The lever of our stopper must stay upright once a pallet has pushed it there, and come free when the head sinks onto its flange. One sliding piece does both. Origin: its axis at the flange's top with the head down; the lever lies toward -x, the front is -y.

It slides in a 4 mm bore in the right cheek. The cheek's lowest 16 mm, from z = 4 to 20, is bored 6 mm for a spring and a collar 10.7 mm long with a 3 mm hole, fitted from below. Above, a slot 4.15 mm wide, centred at y = -1.5, runs from the bore to the fork at x = -6.3. Its floor is at z = 42.8, and from there up the bore is opened to 5.2 mm for the latch's round end.

The lever's side is at x = -6.5, with a recess down to x = -9.5. Its rim, 17.5 mm in radius about a point at y = -8, z = 30, passes under the latch; the notch's holding face comes to y = 0.9. With the head down the latch must clear the rim; with the head up it drops 4.4 mm. It holds about 47 N. 3,000 a year.

The shape is a thin stem with an arm at the top. Turning it from bar would mean cutting away a blank wide enough for the arm, so it is cast by lost wax in 42CrMo4. It is hardened to 50 HRC, because it strikes the flange and rubs on the rim at each pallet, and then ground on stem, tip and latch.

The stem is 3.88 mm in its 4 mm bore. Its lower 11 mm is reduced to 3.03 mm, a press fit for the collar, and stands 0.3 mm out of it, so the hard tip takes the blow. Pin from above, then spring and collar from below: the set is captive.

The latch starts at z = 47.2, which is 0.3 mm above the rim with the head down. It is 4 mm wide and 5.5 mm high and reaches 9.2 mm from the axis, 0.3 mm short of the recess's floor. Only 2.9 mm of it stands out of the slot, whose walls take the side load.

The part in build123d (millimetres):

```python
"""Lock pin. Its tip strikes the flange, and the latch at its top drops into the lever's notch."""

import math
from build123d import *

BARREL_L = 85
FLANGE_T = 20
HEAD_GAP = 4  # over the flange, lowered
PIVOT_Y = -20
PIVOT_H = 26
LEVER_W = 20
LOCK_X = 16.5
LOCK_Y = -12
LOCK_STEM_D = 4
LOCK_FOOT_L = 11
LOCK_PLAY = 0.12
LOCK_TIP_D = 3
LOCK_TIP_FIT = 0.03
LATCH_END_R = 2.3
LATCH_W = 4
LATCH_H = 5.5
LATCH_NOSE = 3
LATCH_AHEAD = 1.5  # of its stem: it rides on the rim 15 degrees from the top, between walls that reach the fork
RIM_R = 17.5
LATCH_LIFT = 0.3
FLOOR_R = 0.5
MID_LOW = (Align.CENTER, Align.CENTER, Align.MIN)
FLANGE_TOP = BARREL_L + FLANGE_T
HOLDER_Z = FLANGE_TOP + HEAD_GAP
PIVOT_Z = HOLDER_Z + PIVOT_H
LATCH_Y = LOCK_Y - LATCH_AHEAD
LATCH_BACK = LATCH_Y + LATCH_W / 2 - PIVOT_Y  # the face that holds the lever, behind the lever's pivot
RIDE_H = math.sqrt(RIM_R**2 - (LATCH_BACK - LATCH_W) ** 2)
LATCH_Z = PIVOT_Z + RIDE_H + LATCH_LIFT
LOCK_L = LATCH_Z - FLANGE_TOP
LOCK_STEM, LOCK_TIP = LOCK_STEM_D - LOCK_PLAY, LOCK_TIP_D + LOCK_TIP_FIT
NOSE_X = LEVER_W / 2 - LATCH_NOSE + 0.3 - LOCK_X
stock = 0

with BuildPart() as pin:
    Cylinder(LOCK_TIP / 2 + stock, LOCK_FOOT_L, align=MID_LOW)
    chamfer(pin.edges().sort_by(Axis.Z)[0], 0.3 + stock)
    with Locations((0, 0, LOCK_FOOT_L)):
        Cylinder(LOCK_STEM / 2 + stock, LOCK_L - LOCK_FOOT_L, align=MID_LOW)
    with BuildSketch(Plane.XY.offset(LOCK_L)) as latch:
        Circle(LATCH_END_R)
        with Locations((0, -LATCH_AHEAD)):
            Rectangle(-NOSE_X, LATCH_W + 2 * stock, align=(Align.MAX, Align.CENTER))
        fillet([latch.vertices().sort_by_distance((*corner, 0))[0] for corner in ((-LATCH_END_R, LATCH_W / 2 - LATCH_AHEAD), (0, -LATCH_END_R))], FLOOR_R)
    extrude(amount=LATCH_H)

result = pin.part
```
